Where a 3.0 mm fibre cable leaves its plug, a sideways pull would kink it. This part should spread the bend, in any direction, with 30 mm radius as the aim, from -40 to 75 °C.

Datum H is the rear end of the plug's housing; everything lies behind it.
- Metal ring on the cable, to which the part must hold without glue: 4.83 diameter from 0.3 to 3.7, a cone to 4.6, then a hexagon 3.8 across flats to 6.8. The part comes on over the cable from behind.
- Sliding sleeve around it: 6.2 bore at H, widening by 0.5° a side. Its end moves between 3.4 and 5.4, and it must not rub.
- A cabinet door means that the cable has to start its 30 mm turn within 38 of H.

Quantity: 1,000,000 a year.

It has to be soft enough to bend and elastic enough to hold on, so I mould it in TPE over one core pin that draws out at the wide end.

The seat is 4.53 mm, stretched 0.3 by the metal ring, with a wider mouth to start it. The front is moulded 5.8 outside and grows to 6.0 at the sleeve's end. Stretched on the ring, it swells to about 6.05, which clears the sleeve by a little under 0.1 a side.

It is 26 mm long, well inside the 38. Behind the sleeve it tapers to 4.3, so it gets softer towards the cable, where its bore is 3.1. Ten pairs of flat slots, 0.7 wide, each leave two bridges 1.6 wide. Every pair is turned a quarter from the last, so the part bends both ways.

The slots close fully only at 10 to 18 mm radius. They are no hard stop at 30 mm; the material's stiffness must do that, and a side-pull test has to show it.

The model, in FreeCAD:

```python
"""Boot. It lies along x, and the cable leaves toward +x; datum H is at x = 11.4 (FRAME_END)."""

from math import radians, tan

import FreeCAD as App
import Part
from FreeCAD import Vector

DRAFT = 0.5
SLOPE = tan(radians(DRAFT))
PLAY = 0.05  # a side, between the cable and the bore's thin end
RIDGE_L = 0.9
FRAME_END = 11.4
GRIP_L = 19
BRIDGE_L = 1.3
GRIP_FRONT = -RIDGE_L - BRIDGE_L
GRIP_END = GRIP_FRONT + GRIP_L
GRIP_SET = 1.4
EDGE = 0.1
CABLE_D = 3.0
CRIMP_D = 4.83
CRIMP_STEP = 15.1
CRIMP_END = 18.2
BOOT_D, BOOT_TIP_D, BOOT_END = 6.0, 4.3, GRIP_END - GRIP_SET + 22
BOOT_FRONT_D, BOOT_STRETCH, BOOT_LEAD = 5.8, 0.3, 0.5  # inside the sliding sleeve, stretched over the metal ring
SLOT_X, SLOT_W, WEB_W = GRIP_END - GRIP_SET + 3.2, 0.7, 1.6
SLOT_PITCHES = (2.1,) * 6 + (1.8, 1.6, 1.4)


def turned(points):
    """A solid of revolution about x from (x, diameter) points."""
    profile = [Vector(x, d / 2, 0) for x, d in points]
    face = Part.Face(Part.makePolygon(profile + profile[:1]))
    return face.revolve(Vector(0, 0, 0), Vector(1, 0, 0), 360)


def flare(x, start=-RIDGE_L):
    """What the draft adds to a side between start and x."""
    return (x - start) * SLOPE


def boot_core():
    seat, tip = CRIMP_D - BOOT_STRETCH, CABLE_D + 2 * PLAY
    return turned([(FRAME_END, 0), (FRAME_END, CRIMP_D + EDGE), (FRAME_END + BOOT_LEAD, seat), (CRIMP_STEP, seat - 2 * flare(CRIMP_STEP, FRAME_END)),
                   (CRIMP_END, seat - EDGE), (CRIMP_END + 2, tip + 2 * flare(BOOT_END, CRIMP_END)), (BOOT_END, tip), (BOOT_END, 0)])


boot = turned([(FRAME_END, 0), (FRAME_END, BOOT_FRONT_D), (CRIMP_STEP, BOOT_FRONT_D), (GRIP_END, BOOT_D), (SLOT_X, BOOT_D),
               (BOOT_END, BOOT_TIP_D), (BOOT_END, 0)])
# pairs of slots, each a quarter turn from the one before
slots = []
for i in range(len(SLOT_PITCHES) + 1):
    x = SLOT_X + sum(SLOT_PITCHES[:i])
    slot = Part.makeBox(SLOT_W, BOOT_D, 2 * BOOT_D, Vector(x - SLOT_W / 2, WEB_W / 2, -BOOT_D))
    for angle in (90 * i, 90 * i + 180):
        slots.append(slot.rotated(Vector(0, 0, 0), Vector(1, 0, 0), angle))
boot = boot.cut(slots)
boot = boot.cut(boot_core()).removeSplitter()

result = boot
Part.show(result)
```
